This is the outside of a power cord's female end: the nose that enters a 250 V inlet, the grip, and the bend relief for the cord. Measure from the centre of the mating face, with earth downward. The inlet is a recess 29 x 21 mm, 19 mm deep, with 6 x 2 mm blades centred 6.5 mm left and right and 4 mm up, and for earth 4 mm down. Inside lie a hard contact housing, 25 x 17 mm, from 2 to 31 mm back, and a PVC block round the cores, 20 x 14.6 mm, from there to 45.5 mm. A PVC-jacketed cord of 11.5 mm leaves the block on the axis. A hand tugs the cord with up to 137 N. Behind the recess there is room for 36 x 27 mm, and for 85 mm of length in all. 200,000 are needed a year, for dry rooms.

The cord's jacket and the inner block are PVC, so I mould this piece over them in PVC and it welds to both. From the block's end to the first guard slot it grips 6.3 mm of jacket, or 228 mm². Even if it took the whole 137 N alone, that is 0.6 MPa.

The nose is 28 x 20 mm, with 0.5 mm of play a side, which leaves 1.5 mm of PVC round the housing. It is 20 mm long, so it reaches the recess's floor before the shoulder touches. The slots are 6.5 x 3 mm, the earth slot 7.2 x 3 mm.

Fingers push on a shoulder 32.6 mm wide, which curves in to a waist of about 24 mm. They pull on the flare behind the waist, which widens again to 26.4 mm. The guard tapers from 16 to 14 mm. Its five rows of 1.4 mm slots alternate in direction, so it bends both ways. All of them open along the mould's pull.

The model, in FreeCAD:

```python
"""C19 body."""

from math import radians, tan

import FreeCAD as App
import Part
from FreeCAD import Vector

NOSE_W, NOSE_H, NOSE_L, NOSE_R = 28, 20, 20, 3.5
POLE_PITCH, EARTH_OFF = 13, 8
POLES = [(POLE_PITCH / 2, EARTH_OFF / 2), (-POLE_PITCH / 2, EARTH_OFF / 2), (0, -EARTH_OFF / 2)]
SLOT_WS, SLOT_H = (6.5, 6.5, 7.2), 3
CORD_D = 11.5
FAN_Z, JACKET_Z = 31, 41.5  # the cores spread out between these
C19_GRIP_L, C19_L = 47.5, 73
C19_PLAN = [(16.3, NOSE_L, 0), (16.3, 29.5, 24), (11.6, 40, 4), (13.2, 43.5, 3), (13.2, C19_GRIP_L, 0)]
C19_SIDE = [(12, NOSE_L, 0), (12, 34.5, 14), (8.8, 41, 4), (10, 44, 3), (10, C19_GRIP_L, 0)]
C19_GUARD, C19_SLOTS = (16, 14), (52.5, 56.5, 60.5, 64.5, 68.5)
C19_PANEL, C19_RIBS = (18, 21.5, 31), (33, 35, 37)  # label panel: width, from, to
DRAFT = 0.6
GRIP_R, PANEL_DEEP, RIB_L, RIB_R, RIB_H = 2.5, 0.3, 15, 0.6, 0.35
GUARD_SLOT, GUARD_SPAN, GUARD_BRIDGE = 1.4, 8, 4
SKIN = 2
CONTACT_Z = 5.5
HOUSING_W = 25
HOUSING_H = 17
HOUSING_R = 1.2
HOUSING_Z = FAN_Z
C19_INNER = ([(10, HOUSING_Z - 1, 0), (8.5, 39, 1), (10, 41, 1), (10, C19_GRIP_L - 2, 1)], 14.6,
             [(4.6, 33, 39, -0.8, -1)])
WELL_W = 3


def parted(wide, high, r, length):
    """A rounded bar whose sides lean in from the parting line."""
    top = wide / 2 - high / 2 * tan(radians(DRAFT))
    points = [(wide / 2, 0), (top, high / 2), (-top, high / 2), (-wide / 2, 0), (-top, -high / 2), (top, -high / 2)]
    wire = Part.makePolygon([Vector(x, y, 0) for x, y in [*points, points[0]]])
    bar = Part.Face(wire).extrude(Vector(0, 0, length))
    edges = [
        e for e in bar.Edges
        if abs(e.CenterOfMass.y) > high / 2 - 0.1 and abs(e.CenterOfMass.z - length / 2) < 0.1
    ]
    return bar.makeFillet(r, edges)


def outline(corners, y=0, inset=0):
    """A symmetric outline from the corners of its right half."""
    points = [Vector(x, y, z) for x, z, _ in corners] + [Vector(-x, y, z) for x, z, _ in corners[::-1]]
    radii = [r for _, _, r in corners] + [r for _, _, r in corners[::-1]]
    bends = []
    for i, (point, r) in enumerate(zip(points, radii)):
        before = (point - points[i - 1]).normalize()
        after = (points[(i + 1) % len(points)] - point).normalize()
        inward = (before + after).cross(Vector(0, 1, 0))
        miter = inward * (1 / (1 + before.dot(after)))
        corner = point + miter * inset
        if not r:
            bends.append((corner, None, corner))
            continue
        # inset makes outer bends tighter and inner bends wider
        turn = 1 if after.dot(before.cross(Vector(0, 1, 0))) > 0 else -1
        r = r - turn * inset
        reach = r * tan(before.getAngle(after) / 2)
        middle = corner + miter * (turn * r) - inward.normalize() * (turn * r)
        bends.append((corner - before * reach, middle, corner + after * reach))

    edges = []
    for i, (start, middle, end) in enumerate(bends):
        edges.append(Part.LineSegment(bends[i - 1][2], start).toShape())
        if middle is not None:
            edges.append(Part.Arc(start, middle, end).toShape())
    return Part.Wire(edges)


def drafted(corners, deep, draft=DRAFT):
    """A symmetric outline drawn out to both sides of the parting plane."""
    lean = deep * tan(radians(draft))
    sections = [outline(corners, -deep, lean), outline(corners), outline(corners, deep, lean)]
    return Part.makeLoft(sections, True, True)


def grip(plan, side, panel, ribs):
    """A grip with a label panel and cross ribs on both broad faces."""
    top, (wide, z0, z1) = side[0][0], panel
    profile = Part.Face(outline(side, -NOSE_W)).extrude(Vector(0, 2 * NOSE_W, 0))
    profile = profile.rotated(Vector(0, 0, 0), Vector(0, 0, 1), 90)
    body = drafted(plan, top + 1).common(profile).removeSplitter()
    edges = [e for e in body.Edges if abs(e.CenterOfMass.x) > 8 and abs(e.CenterOfMass.y) > 8]
    body = body.makeFillet(GRIP_R, edges)

    crowns = []
    for z in ribs:
        ray = Part.makeLine(Vector(0, 0, z), Vector(0, 2 * top, z))
        crowns.append((max(v.Y for v in ray.common(body).Vertexes), z))
    body = body.multiFuse([
        Part.makeCylinder(RIB_R, RIB_L, Vector(-RIB_L / 2, way * (y + RIB_H - RIB_R), z), Vector(1, 0, 0))
        for y, z in crowns for way in (1, -1)
    ])

    label = Part.makeBox(wide, 2 * PANEL_DEEP, z1 - z0, Vector(-wide / 2, -PANEL_DEEP, -(z1 - z0) / 2))
    label = label.makeFillet(0.8, [e for e in label.Edges if abs(e.CenterOfMass.y) < 0.01
                                   and abs(e.CenterOfMass.x) > 0.01 and abs(e.CenterOfMass.z) > 0.01])
    for way in (1, -1):
        body = body.cut(label.translated(Vector(0, way * top, (z0 + z1) / 2)))
    return body


def guard(z0, z1, diameters, slots):
    """The tapered cord guard. Its slots lie above and below, then left and right, in turn."""
    body = Part.makeCone(diameters[0] / 2, diameters[1] / 2, z1 - z0 + 1, Vector(0, 0, z0 - 1))
    body = body.makeFillet(0.6, [e for e in body.Edges if e.CenterOfMass.z > z1 - 0.1])
    places = [(0, z) for z in slots[::2]]
    places += [(way * (GUARD_SPAN + GUARD_BRIDGE) / 2, z) for z in slots[1::2] for way in (1, -1)]
    deep = diameters[0] / 2 + 1
    # from the wide mouth of each slot in to the parting plane
    slot = drafted([(GUARD_SPAN / 2, -GUARD_SLOT / 2, 0), (GUARD_SPAN / 2, GUARD_SLOT / 2, 0)], deep, -DRAFT)
    for x, z in places:
        body = body.cut(slot.translated(Vector(x, 0, z)))
    return body


def housing_outside():
    """The housing with its covers shut."""
    housing = drafted([(HOUSING_W / 2, SKIN, 0), (HOUSING_W / 2, HOUSING_Z, 0)], HOUSING_H / 2)
    edges = [
        e for e in housing.Edges
        if abs(e.CenterOfMass.x) > HOUSING_W / 2 - 1 and abs(e.CenterOfMass.y) > HOUSING_H / 2 - 1
    ]
    return housing.makeFillet(HOUSING_R, edges)


def jacket(length):
    """The cord's jacket as it lies in the mould."""
    return Part.makeCylinder(CORD_D / 2, length - JACKET_Z, Vector(0, 0, JACKET_Z))


def well_outline(x, y, z0, z1, r):
    """An upright slot with its round ends centred on z0 and z1."""
    return Part.Wire([
        Part.Arc(Vector(x + r, y, z1), Vector(x, y, z1 + r), Vector(x - r, y, z1)).toShape(),
        Part.LineSegment(Vector(x - r, y, z1), Vector(x - r, y, z0)).toShape(),
        Part.Arc(Vector(x - r, y, z0), Vector(x, y, z0 - r), Vector(x + r, y, z0)).toShape(),
        Part.LineSegment(Vector(x + r, y, z0), Vector(x + r, y, z1)).toShape(),
    ])


def inner_shape(plan, high, wells):
    """The first shot of PVC. It fixes the cores and welds to the jacket, where it ends in a collar that anchors the cord."""
    inner = drafted(plan, high / 2)
    inner = inner.makeFillet(0.8, [e for e in inner.Edges if abs(e.CenterOfMass.y) > high / 2 - 0.1])
    r = WELL_W / 2
    for x, z0, z1, floor, way in wells:
        well = Part.makeLoft([
            well_outline(x, floor, z0 + r, z1 - r, r),
            well_outline(x, floor + way * high, z0 + r, z1 - r, r + high * tan(radians(DRAFT))),
        ], True, True)
        inner = inner.cut(well)
    return inner


def c19_shape():
    body = (
        parted(NOSE_W, NOSE_H, NOSE_R, NOSE_L + 1)
        .fuse(grip(C19_PLAN, C19_SIDE, C19_PANEL, C19_RIBS))
        .fuse(guard(C19_GRIP_L, C19_L, C19_GUARD, C19_SLOTS))
    )
    for (x, y), wide in zip(POLES, SLOT_WS):
        body = body.cut(Part.makeBox(wide, SLOT_H, CONTACT_Z, Vector(x - wide / 2, y - SLOT_H / 2, 0)))
    return body


result = c19_shape().cut(inner_shape(*C19_INNER)).cut(housing_outside()).cut(jacket(C19_L + 20)).removeSplitter()
Part.show(result)
```
